This is the grip on a domed glass lid, lifted with one gloved hand and loaded with up to 30 N. It is held by two rivets 111 mm apart, each with a 4 mm tenon, and stands on steel washers 12 mm across; from the washers' top face as datum, the glass lies 2.6 mm below and is flat over 140 × 40 mm. Fingers need at least 35 mm above the glass, the handle may rise no more than 60 mm, and it must stand ovens at 200 °C and dishwashers; 30,000 are made a year.

A bow of 4.5 mm stainless 304 rod is the simplest grip that stands the oven. At the middle its underside is 36.5 mm above the washers, so 39 mm above the glass; 35 mm remains over a width of 55 mm, and the uprights leave about 76 mm between them for the fingers.

Each rivet takes 15 N. Even if the feet gave no restraint, the crown would see 15 × 55.5 / 8.9 mm³ = 93 MPa, under half of yield.

The ends are pressed flat to 1.8 × 8.8 mm, the same area as the rod, so no metal has to be added or cut away. That gives a flat foot on the washer and 2.3 mm of steel on each side of the 4.2 mm hole. Two fixings far apart keep the bow from turning.

The tightest bend, above the foot, has a centreline radius of one rod diameter. The rod is bent first, then flattened, pierced and buffed.

The part in FreeCAD (millimetres):

```python
"""Lid handle."""

import FreeCAD as App
import Part
from FreeCAD import Vector
from math import cos, radians, sin, tan

rivet_play = 0.2
bow_d, bow_height, bow_length, bow_lean = 4.5, 36.5, 123, 7
crown_r, crown_angle, shoulder_r, ankle_r = 105, 13.5, 21, 4.5
foot_length, foot_t, foot_width, foot_blend = 9.5, 0.4 * bow_d, 1.96 * bow_d, 1.2 * bow_d
foot_x = 55.5
tenon_d = 4
foot_hole = tenon_d + rivet_play


def bow_path(length):
    steep = radians(90 - bow_lean)
    crown = radians(crown_angle)
    crown_x = crown_r * sin(crown)
    crown_z = bow_height - crown_r * (1 - cos(crown))
    shoulder_x = crown_x + shoulder_r * (sin(steep) - sin(crown))
    shoulder_z = crown_z - shoulder_r * (cos(crown) - cos(steep))
    shank_z = ankle_r * (1 - cos(steep))
    shank_x = shoulder_x + (shoulder_z - shank_z) / tan(steep)
    ankle_x = shank_x + ankle_r * sin(steep)

    # points halfway along the shoulder and ankle arcs
    shoulder_mid = (crown + steep) / 2
    shoulder_mid_x = crown_x + shoulder_r * (sin(shoulder_mid) - sin(crown))
    shoulder_mid_z = crown_z - shoulder_r * (cos(crown) - cos(shoulder_mid))
    ankle_mid_x = ankle_x - ankle_r * sin(steep / 2)
    ankle_mid_z = ankle_r * (1 - cos(steep / 2))

    def point(x, z):
        return Vector(x, 0, z + bow_d / 2)

    curves = [
        Part.LineSegment(point(-length / 2, 0), point(-ankle_x, 0)),
        Part.Arc(point(-ankle_x, 0), point(-ankle_mid_x, ankle_mid_z), point(-shank_x, shank_z)),
        Part.LineSegment(point(-shank_x, shank_z), point(-shoulder_x, shoulder_z)),
        Part.Arc(
            point(-shoulder_x, shoulder_z),
            point(-shoulder_mid_x, shoulder_mid_z),
            point(-crown_x, crown_z),
        ),
        Part.Arc(point(-crown_x, crown_z), point(0, bow_height), point(crown_x, crown_z)),
        Part.Arc(
            point(crown_x, crown_z),
            point(shoulder_mid_x, shoulder_mid_z),
            point(shoulder_x, shoulder_z),
        ),
        Part.LineSegment(point(shoulder_x, shoulder_z), point(shank_x, shank_z)),
        Part.Arc(point(shank_x, shank_z), point(ankle_mid_x, ankle_mid_z), point(ankle_x, 0)),
        Part.LineSegment(point(ankle_x, 0), point(length / 2, 0)),
    ]
    return Part.Wire([curve.toShape() for curve in curves])


def bow_section(x):
    section = Part.Wire(Part.makeCircle(bow_d / 2))
    section.Placement = App.Placement(
        Vector(x, 0, bow_d / 2), App.Rotation(Vector(1, 1, 1), 120)
    )
    return section


flat = bow_length / 2 - foot_length
neck_x = flat - foot_blend

foot_outline = Part.makePolygon([
    Vector(flat, -foot_width / 2, 0),
    Vector(flat, foot_width / 2, 0),
    Vector(flat, foot_width / 2, foot_t),
    Vector(flat, -foot_width / 2, foot_t),
    Vector(flat, -foot_width / 2, 0),
])
foot = Part.Face(foot_outline).extrude(Vector(foot_length, 0, 0))
inner_end = min(foot.Faces, key=lambda face: face.CenterOfMass.x)
neck = Part.makeLoft([inner_end.OuterWire, bow_section(neck_x)], True)
foot = foot.fuse(neck)

bow = bow_path(2 * neck_x).makePipeShell([bow_section(-neck_x)], True, False)

rivet_holes = [
    Part.makeCylinder(foot_hole / 2, 2 * foot_t, Vector(x, 0, -foot_t))
    for x in (-foot_x, foot_x)
]

result = bow.fuse(foot).fuse(foot.mirror(Vector(0, 0, 0), Vector(1, 0, 0))).cut(rivet_holes)
Part.show(result)
```
